We need the top half of a palm-sized folding quadcopter's body, 300,000 a year, closing at z = 14.5 mm on a lower shell whose 1.4 x 5 mm screws come up at (±20, ±19), nose toward -y. At those points sit arms with 8 mm barrels (3.7 mm bore, z 14.6 to 21.6) and beams 5.5 mm wide up to z = 22.3; they turn 116° anticlockwise from their outward diagonals, must stop and click at both ends by barrel lobes of 4.85 mm radius at z 14.6 to 15.6, and can each push up with 10 N, 14 mm from the pivot. It also holds an 8 mm square camera looking forward at z = 19.8, a 30 x 24 mm circuit board with its top at z = 22.6 and screws at (±12.8, 3.5), a trim panel with 1.6 mm pegs at (±10.5, ±10), and a power button at (0, 12.8).

The arms shape this shell. Each turns on a moulded 3.5 mm post that ends in a collar 7.2 mm above the seam, so a 7.0 mm barrel stays free when the screw is tight. If the post alone took the landing's 10 x 14 = 140 N mm, its root would see about 32 MPa, so it needs a drop test.

A leaf hangs behind each barrel as the detent: 9.4 mm long, tapering from 1.4 to 0.95 mm thick, with a filleted root. The lobe overlaps it by about 0.66 mm, less the pivot's play. The edges of the arm's window are the hard stops.

I mould it in ABS, which bends enough for the leaves. The core forms the inside and the arm windows; only the camera block needs a slide. Flanks are 1.05 mm with 1° of draft, the domed deck 1.2 mm. Bosses and ribs hang from the deck for the board and camera, so both load from below.

CAD program (build123d, mm):

```python
"""Upper shell."""

import functools
import math
from build123d import *

PIVOT_X, PIVOT_Y = 20, 19
FOLD = 116  # all four arms swing the same way round, each pod into one hollow of the body
CORNERS = {  # side in x, side in y, heading of the open arm
    "front left": (-1, -1, 225),
    "front right": (1, -1, 315),
    "rear right": (1, 1, 45),
    "rear left": (-1, 1, 135),
}
WALL, RIB, DECK_WALL = 1.05, 1.05, 1.2
DRAFT, FINE_DRAFT = 1.0, 0.5
PLAY = 0.1
SEAM_Z = 14.5  # where the two shells meet
WAIST, END = 18.4, 16.9  # half width and half length between the ears
EAR_R, FLANK_R, NOSE_R = 6.2, 8, 2.2
DECK_Z, DECK_R = 28.3, 105  # apex and radius of the domed deck
BEVEL_W, BEVEL_H = 1.6, 2.0
INNER_BEVEL = 0.6  # share of the outer bevel
RAISED = 0.7  # hood and button surround above the deck
TONGUE_IN, TONGUE_OUT, TONGUE_R, TONGUE_HALF, TONGUE_H, TONGUE_SEAM = -0.4, 5.4, 2.3, 2.9, 0.9, 0.2
HOOD_Y, HOOD_R, HOOD_NECK_Y, HOOD_SHOULDER_Y = -5.5, 4.8, -11, -15.6
NOSE_Y, NOSE_HALF, NOSE_BOTTOM, NOSE_BROW, NOSE_BEVEL, NOSE_EDGE = -18.8, 8.4, 15.2, 24.8, 1.9, 1.1
NOSE_ROOM, NOSE_WALL = 6.9, 1.35  # half width inside the nose, and its front wall
DISC_D, DISC_GROOVE, DISC_DEPTH = 4.8, 0.45, 0.6
LENS_Z, LENS_HOLE = 19.8, 6.8
BUTTON_Y, SURROUND_R, BUTTON_R, BUTTON_NECK, SLIT = 12.8, 5.9, 3.5, 5.2, 0.5
BUTTON_ROOT_Y = 15.65
BUTTON_FOOT_Z = 20.5
BUTTON_SEAT = 2.5
PANEL_HALF, PANEL_LEG_R, PANEL_LEG_Y, PANEL_REAR_Y = 14, 3.5, -9.7, 13.6
PANEL_NOTCH_R, PANEL_NOTCH_Y, PANEL_LOBE_R = 8.2, 14.2, 3
PANEL_SINK = 0.4
PANEL_GAP = 0.25
PEG_D, PEG_X, PEG_Y, PEG_END_Z = 1.6, 10.5, 10, 25
POST_D = 3.5
COLLAR_D = 4.6
BARREL_TOP = 21.6
FINGER_ROOT, FINGER_TIP = (24.2, 4.1, 1.4, 3.4), (14.8, 4.19, 0.95, 1.5)  # detent finger: height, radius of its face, thickness, width
FINGER_RAMP, FINGER_BLEND = 0.5, 0.35
FORK_AT, FORK_PIN, FORK_GAP, FORK_Z = (-8, 0.6), 1.2, 0.8, 23.1
WINDOW_SIDE, WINDOW_SIDE_TOP = 12.4, 21
PILOT_D = 1.1
BOSS_D = 3.0
SHELL_SCREW, BOARD_SCREW = 5, 4
BEAM_W = 5.5
BEAM_TOP = 22.3
CAMERA_W = 8
CAMERA_BASE = 2.6
CAMERA_L = 5.3
CAMERA_BACK = NOSE_Y + NOSE_WALL + 2 * PLAY + CAMERA_L
CAMERA_RIB_Z = 17.3
BOARD_T = 0.8
FLIGHT_Z = 21.8
FLIGHT_POST_X, FLIGHT_SCREW_Y, FLIGHT_REST_Y = 12.8, 3.5, -2.5
CLIP_X, CLIP_Y, CLIP_Z, CLIP_GAP = 9.5, 15.1, 19, 0.55  # notched ribs that pinch the aerials
BAY_HALF = 11.6
MOUTH_H = 0.7
ON_FLOOR = (Align.CENTER, Align.CENTER, Align.MIN)


def tan(angle):
    return math.tan(math.radians(angle))


def polar(radius, angle):
    return radius * math.cos(math.radians(angle)), radius * math.sin(math.radians(angle))


def level(z):
    return Plane.XY.offset(z)


def deck_height(x, y):
    return DECK_Z - DECK_R + math.sqrt(DECK_R**2 - x * x - y * y)


def drafted(sketch, height, angle):
    """A level sketch drawn up by height (down, if negative), its walls leaning in by angle."""
    way = (0, 0, math.copysign(1, height))
    with BuildPart() as prism:
        extrude(sketch, abs(height), dir=way)
        walls = [f for f in prism.faces() if abs(f.normal_at().Z) < 0.5]
        draft(walls, Plane((0, 0, sketch.faces()[0].center().Z), z_dir=way), angle)
    return prism.part


def near(shapes, *places):
    return [min(shapes, key=lambda s: (s.center() - Vector(p)).length) for p in places]


PIVOTS = {name: Location((sx * PIVOT_X, sy * PIVOT_Y, 0), (0, 0, heading)) for name, (sx, sy, heading) in CORNERS.items()}
PEGS = [(sx * PEG_X, sy * PEG_Y) for sx in (-1, 1) for sy in (-1, 1)]
FLIGHT_SCREWS = [(sx * FLIGHT_POST_X, FLIGHT_SCREW_Y) for sx in (-1, 1)]
FLIGHT_RESTS = [(sx * FLIGHT_POST_X, FLIGHT_REST_Y) for sx in (-1, 1)]


@functools.cache
def dome(lift=0.0):
    """The ball whose cap is the deck, or lies so far above it."""
    with BuildPart() as ball:
        with Locations((0, 0, DECK_Z - DECK_R)):
            Sphere(DECK_R + lift, rotation=(90, 0, 0))
    return ball.part


@functools.cache
def body_plan(inset=0.0):
    """The waisted outline: four round ears, blended into the flanks and into the nose and tail walls."""
    ear = Vector(PIVOT_X, PIVOT_Y)
    flank = Vector(WAIST + FLANK_R, PIVOT_Y - math.sqrt((EAR_R + FLANK_R) ** 2 - (WAIST + FLANK_R - PIVOT_X) ** 2))
    nose = Vector(PIVOT_X - math.sqrt((EAR_R + NOSE_R) ** 2 - (END + NOSE_R - PIVOT_Y) ** 2), END + NOSE_R)
    on_ear = lambda toward: ear + (toward - ear).normalized() * (EAR_R - inset)
    with BuildSketch() as plan:
        with BuildLine():
            for sx, sy, _ in CORNERS.values():
                at = lambda *p: (sx * Vector(*p).X, sy * Vector(*p).Y)
                TangentArc(at(WAIST - inset, flank.Y), at(on_ear(flank)), tangent=(0, sy))
                ThreePointArc(at(on_ear(flank)), at(on_ear(2 * ear)), at(on_ear(nose)))
                TangentArc(at(nose.X, END - inset), at(on_ear(nose)), tangent=(sx, 0))
            for s in (-1, 1):
                Line((s * (WAIST - inset), -flank.Y), (s * (WAIST - inset), flank.Y))
                Line((-nose.X, s * (END - inset)), (nose.X, s * (END - inset)))
        make_face()
    return plan.sketch


@functools.cache
def hull(inset=0.0, sink=0.0, bevel=1.0):
    """Drafted flanks under the domed deck, bevelled all round; inset and sunk, it is the room inside."""
    with BuildPart() as body:
        extrude(level(SEAM_Z) * body_plan(inset), DECK_Z - SEAM_Z + 1, taper=DRAFT)
        add(dome(-sink), mode=Mode.INTERSECT)
        deck = body.faces().filter_by(GeomType.SPHERE)[0]
        chamfer(deck.edges(), bevel * BEVEL_W, bevel * BEVEL_H, reference=deck)
    return body.part


@functools.cache
def nose_hood():
    """The camera block, and the hood that runs back from it over the deck."""
    rear, brow_y = HOOD_Y + HOOD_R + 2, NOSE_Y + NOSE_BEVEL
    top = [(y, deck_height(0, y) + RAISED) for y in (brow_y, HOOD_Y, rear)]
    with BuildPart() as hood:
        with BuildSketch(Plane.YZ) as side:
            with BuildLine():
                ThreePointArc(*top)
                Polyline(top[2], (rear, NOSE_BOTTOM - 0.3), (NOSE_Y, NOSE_BOTTOM), (NOSE_Y, NOSE_BROW), top[0])
            make_face()
            fillet([v for v in side.vertices() if v.X < HOOD_SHOULDER_Y], NOSE_EDGE + 0.3)
        extrude(amount=2 * NOSE_HALF, both=True)
        with BuildSketch(level(SEAM_Z)) as plan:
            neck = HOOD_R + 0.2
            with BuildLine():
                FilletPolyline((NOSE_HALF - 0.1, NOSE_Y - 2), (NOSE_HALF + 0.2, HOOD_SHOULDER_Y), (neck, HOOD_NECK_Y), (neck, HOOD_Y), radius=3)
                ThreePointArc((neck, HOOD_Y), (0, HOOD_Y + neck), (-neck, HOOD_Y))
                FilletPolyline((-neck, HOOD_Y), (-neck, HOOD_NECK_Y), (-NOSE_HALF - 0.2, HOOD_SHOULDER_Y), (0.1 - NOSE_HALF, NOSE_Y - 2), radius=3)
                Line((0.1 - NOSE_HALF, NOSE_Y - 2), (NOSE_HALF - 0.1, NOSE_Y - 2))
            make_face()
        add(drafted(plan.sketch, DECK_Z - SEAM_Z + 2, DRAFT), mode=Mode.INTERSECT)
        fillet(near(hood.edges(), (0, HOOD_Y + HOOD_R, DECK_Z + RAISED)), NOSE_EDGE)
    return hood.part


@functools.cache
def button_surround():
    with BuildPart() as boss:
        with BuildSketch(level(SEAM_Z)) as plan:
            with Locations((0, BUTTON_Y)):
                Rectangle(2 * SURROUND_R, END - BUTTON_Y, align=(Align.CENTER, Align.MIN))
            with BuildLine():
                Line((-SURROUND_R, BUTTON_Y), (SURROUND_R, BUTTON_Y))
                ThreePointArc((-SURROUND_R, BUTTON_Y), (0, BUTTON_Y - SURROUND_R), (SURROUND_R, BUTTON_Y))
            make_face()
            fillet(plan.vertices().group_by(Axis.Y)[-1], 1.3)
        extrude(amount=DECK_Z, taper=DRAFT)
        add(dome(RAISED), mode=Mode.INTERSECT)
        fillet(boss.faces().filter_by(GeomType.SPHERE)[0].edges(), 0.8)
    return boss.part


@functools.cache
def button_plan(grow=0.0):
    with BuildSketch() as plan:
        with Locations((0, BUTTON_Y)):
            Circle(BUTTON_R + grow)
            Rectangle(BUTTON_NECK + 2 * grow, END - BUTTON_Y + 1, align=(Align.CENTER, Align.MIN))
    return plan.sketch


@functools.cache
def tongue_plan(corner, grow=0.0):
    out, back, half, side = TONGUE_OUT + grow, TONGUE_IN - TONGUE_R - grow, TONGUE_HALF + grow, TONGUE_R + grow
    tip = math.sqrt(out**2 - half**2)
    with BuildSketch(Plane(PIVOTS[corner]).offset(BEAM_TOP)) as plan:
        with BuildLine():
            Polyline((tip, half), (back, side), (back, -side), (tip, -half))
            ThreePointArc((tip, -half), (out, 0), (tip, half))
        make_face()
        fillet(plan.vertices().filter_by(lambda v: v.X < 0), side - 0.3)
        fillet(plan.vertices().filter_by(lambda v: v.X > out / 2), 0.9 + grow)
    return plan.sketch


@functools.cache
def ear_tongue(corner):
    """The raised tongue that lies along an ear."""
    with BuildPart() as pad:
        add(drafted(tongue_plan(corner), 4.5, 2))
        add(dome(TONGUE_H), mode=Mode.INTERSECT)
        fillet(pad.faces().filter_by(GeomType.SPHERE)[0].edges(), 0.4)
    return pad.part


@functools.cache
def panel_plan(grow=0.0):
    half, fork = PANEL_HALF + grow, PANEL_HALF - 2 * PANEL_LEG_R - grow
    with BuildSketch() as plan:
        with Locations((0, PANEL_LEG_Y)):
            Rectangle(2 * half, PANEL_REAR_Y + grow - PANEL_LEG_Y, align=(Align.CENTER, Align.MIN))
            with GridLocations(2 * (PANEL_HALF - PANEL_LEG_R), 0, 2, 1):
                Circle(PANEL_LEG_R + grow)
        with Locations((0, HOOD_Y - END / 2)):
            SlotCenterToCenter(END, 2 * fork, rotation=90, mode=Mode.SUBTRACT)
        with Locations((0, PANEL_NOTCH_Y)):
            Circle(PANEL_NOTCH_R - grow, mode=Mode.SUBTRACT)
        fillet(plan.vertices().group_by(Axis.Y)[-1], PANEL_LOBE_R - 0.2 + grow)
    return plan.sketch


@functools.cache
def nose_room(grow=0.0):
    """The hollow behind the camera block, open downward."""
    front, back = NOSE_Y + NOSE_WALL - grow, -END + 3
    with BuildPart() as room:
        with BuildSketch(Plane.YZ):
            Polygon((front - 0.1, SEAM_Z - 1), (back, SEAM_Z - 1), (back, NOSE_BROW + 1.4 + grow), (front + 1, NOSE_BROW + 1.4 + grow), (front, NOSE_BROW - 0.3 + grow), align=None)
        extrude(amount=NOSE_ROOM + 1, both=True)
        with BuildSketch(level(SEAM_Z - 1)):
            Rectangle(2 * (NOSE_ROOM + PLAY + grow), 3 * END)
        extrude(amount=DECK_Z, taper=FINE_DRAFT, mode=Mode.INTERSECT)
    return room.part


@functools.cache
def arm_window(corner):
    """The opening that an arm sweeps; its two ends are the hard stops."""
    half, reach = BEAM_W / 2, 12
    start = half / tan(FOLD / 2)
    turned = lambda x, y: tuple(Vector(x, y).rotate(Axis.Z, FOLD))[:2]
    sx, sy, _ = CORNERS[corner]
    with BuildPart() as window:
        with BuildSketch(Plane(PIVOTS[corner]).offset(BEAM_TOP + 2 * PLAY)):
            Polygon((start, -half), (reach, -half), polar(1.3 * reach, FOLD / 2), turned(reach, half), turned(start, half), align=None)
        extrude(amount=SEAM_Z - 1 - BEAM_TOP, taper=-FINE_DRAFT)
        if sx == sy:  # the windows in the nose and tail walls reach on to the battery box
            with BuildSketch(level(SEAM_Z - 1)):
                with Locations((sx * (WINDOW_SIDE + 1.5), sy * (END + 0.5))):
                    Rectangle(3, 4)
            extrude(amount=WINDOW_SIDE_TOP - SEAM_Z + 1, taper=FINE_DRAFT)
    return window.part


@functools.cache
def detent_finger():
    """In the arm's frame: a tapered leaf that hangs from the deck behind the barrel, with a ramp on each edge.
    It is free while the arm swings, and a passing lobe bends it by 0.57 mm: 2.4 N, and 0.86 % of strain."""
    with BuildPart() as finger:
        for z, face, thick, wide in (FINGER_TIP, FINGER_ROOT):
            side = [(-face, wide / 2 - FINGER_RAMP), (-face - FINGER_RAMP, wide / 2), (-face - thick, wide / 2)]
            with BuildSketch(level(z)):
                Polygon(*side, *[(x, -y) for x, y in reversed(side)], align=None)
        loft(ruled=True)
        with Locations((-face - thick / 2, 0, z)):
            Box(thick + 3 * FINGER_BLEND, wide + 3 * FINGER_BLEND, WALL, align=ON_FLOOR)
        fillet(finger.faces().filter_by(Axis.Z).sort_by(Axis.Z)[1].inner_wires()[0].edges(), FINGER_BLEND)
    return finger.part


@functools.cache
def make_upper_shell():
    board_top = FLIGHT_Z + BOARD_T
    with BuildPart() as inside:  # posts and ribs
        with Locations(*PIVOTS.values()):
            with Locations((0, 0, SEAM_Z)):
                Cone(POST_D / 2 - 0.05, POST_D / 2 + 0.04, BARREL_TOP - SEAM_Z + 1, align=ON_FLOOR)
            with Locations((0, 0, BARREL_TOP + PLAY)):
                Cone(COLLAR_D / 2, COLLAR_D / 2 + 0.1, 5, align=ON_FLOOR)
        chamfer(inside.edges().group_by(Axis.Z)[0], 0.25)
        with BuildSketch(level(board_top)):
            with Locations(*FLIGHT_SCREWS):
                Circle(BOSS_D / 2)
            with Locations(*FLIGHT_RESTS):
                Circle(PEG_D / 2)
        extrude(amount=6, taper=-FINE_DRAFT)
        with Locations(*[place * Location((*FORK_AT, FORK_Z)) for place in PIVOTS.values()]):
            with GridLocations(0, FORK_GAP + FORK_PIN, 1, 2):
                Cone(FORK_PIN / 2 - 0.04, FORK_PIN / 2, 3, align=ON_FLOOR)
        cheek = CAMERA_W / 2 + PLAY
        with BuildSketch(level(DECK_Z), mode=Mode.PRIVATE) as pocket:
            Polygon((cheek - 0.1, NOSE_Y + 0.5), (cheek + RIB + 0.15, NOSE_Y + 0.5), (cheek + RIB + 0.15, CAMERA_BACK + RIB + 0.2), (cheek - 1.2, CAMERA_BACK + RIB + 0.2),
                    (cheek - 1.2, CAMERA_BACK - 0.03), (cheek - 0.1, CAMERA_BACK - 0.03), align=None)
        rib = extrude(pocket.sketch, CAMERA_RIB_Z - DECK_Z, taper=FINE_DRAFT, mode=Mode.PRIVATE)
        add([rib, rib.mirror(Plane.YZ)])
        with Locations((0, CAMERA_BACK - CAMERA_BASE / 2, LENS_Z + CAMERA_W / 2)):
            Box(CAMERA_W + 1, RIB + 0.1, 5, align=ON_FLOOR)
        with BuildPart():  # an aerial's clip on the nose wall, and one on the tail wall
            with BuildSketch(level(CLIP_Z - 1)):
                with Locations(*[(s * CLIP_X, s * CLIP_Y) for s in (-1, 1)]):
                    Rectangle(RIB - 0.1, CLIP_GAP + 2 * RIB)
            extrude(amount=DECK_Z - CLIP_Z, taper=-FINE_DRAFT)
            with BuildSketch(Plane.YZ):
                with Locations(*[(s * CLIP_Y, CLIP_Z) for s in (-1, 1)]):
                    Polygon((-CLIP_GAP / 2 - 0.2, -1), (CLIP_GAP / 2 + 0.2, -1), (CLIP_GAP / 2, -0.6), (CLIP_GAP / 2, 0.4), (-CLIP_GAP / 2, 0.4), (-CLIP_GAP / 2, -0.6), align=None)
            extrude(amount=WAIST, both=True, mode=Mode.SUBTRACT)
        with BuildPart():  # keeps the wall even under the panel's recess
            extrude(level(BEAM_TOP) * panel_plan(PANEL_GAP + 0.4), 8)
            add(dome(-PANEL_SINK - WALL), mode=Mode.SUBTRACT)
    with BuildPart() as room:
        add(hull(WALL, DECK_WALL, INNER_BEVEL))
        add(nose_room())
        add([*map(arm_window, CORNERS)])
        add(inside.part, mode=Mode.SUBTRACT)
        add([place * detent_finger() for place in PIVOTS.values()], mode=Mode.SUBTRACT)
    with BuildPart() as recesses:
        extrude(level(BEAM_TOP) * panel_plan(PANEL_GAP), 8)
        add(dome(-PANEL_SINK), mode=Mode.SUBTRACT)
    with BuildPart() as seams:  # a fine groove round each ear's tongue
        for corner in CORNERS:
            extrude(tongue_plan(corner, TONGUE_SEAM), 8)
        add(dome(-TONGUE_SEAM), mode=Mode.SUBTRACT)
    with BuildPart() as disc_groove:
        inner, outer, flare = DISC_D / 2, DISC_D / 2 + DISC_GROOVE, DISC_DEPTH / 2
        with BuildSketch(Plane.XZ):
            Polygon((inner, 0), (outer, 0), (outer, flare), (outer + 0.4, flare + 1), (inner - 0.8, flare + 1), (inner, flare), align=None)
        revolve(axis=Axis.Z)
    with BuildPart() as shell:
        add(hull())
        add([recesses.part, seams.part], mode=Mode.SUBTRACT)
        add([nose_hood(), button_surround(), *map(ear_tongue, CORNERS)])
        add(room.part, mode=Mode.SUBTRACT)
        with Locations((0, HOOD_Y, deck_height(0, HOOD_Y) + RAISED - DISC_DEPTH)):
            add(disc_groove.part, mode=Mode.SUBTRACT)
        with BuildSketch(Plane.YZ):  # lead-in over the mouth of the battery bay
            Polygon((END - WALL + 0.15, SEAM_Z), (END + 0.1, SEAM_Z), (END + 0.1, SEAM_Z + MOUTH_H), align=None)
        extrude(amount=BAY_HALF - PLAY, both=True, mode=Mode.SUBTRACT)
        with BuildSketch(level(BUTTON_FOOT_Z)):  # keyhole for the power button
            add(button_plan(SLIT))
            Rectangle(2 * END, 2 * BUTTON_ROOT_Y + 0.4, mode=Mode.INTERSECT)
            add(button_plan(0.03))
        extrude(amount=DECK_Z, mode=Mode.SUBTRACT)
        extrude(level(BUTTON_FOOT_Z + BUTTON_SEAT) * button_plan(2 * PLAY), DECK_Z, mode=Mode.SUBTRACT)  # above its seat the button's leg is free to bend
        with Locations(Location((0, NOSE_Y, LENS_Z), (90, 0, 0))):
            Cylinder(LENS_HOLE / 2, 2 * NOSE_WALL + 0.2, mode=Mode.SUBTRACT)
        with Locations(*[(x, y, PEG_END_Z) for x, y in PEGS]):
            Cylinder(PEG_D / 2 + PLAY, 4, align=ON_FLOOR, mode=Mode.SUBTRACT)
        with Locations(*[p * Location((0, 0, SEAM_Z)) for p in PIVOTS.values()]):
            Cone(PILOT_D / 2 + 0.025, PILOT_D / 2 - 0.025, SHELL_SCREW - WALL + 0.8, align=ON_FLOOR, mode=Mode.SUBTRACT)
        with Locations(*[(x, y, board_top) for x, y in FLIGHT_SCREWS]):
            Cylinder(PILOT_D / 2, BOARD_SCREW - BOARD_T + 0.5, align=ON_FLOOR, mode=Mode.SUBTRACT)
    return shell.part


result = make_upper_shell()
```
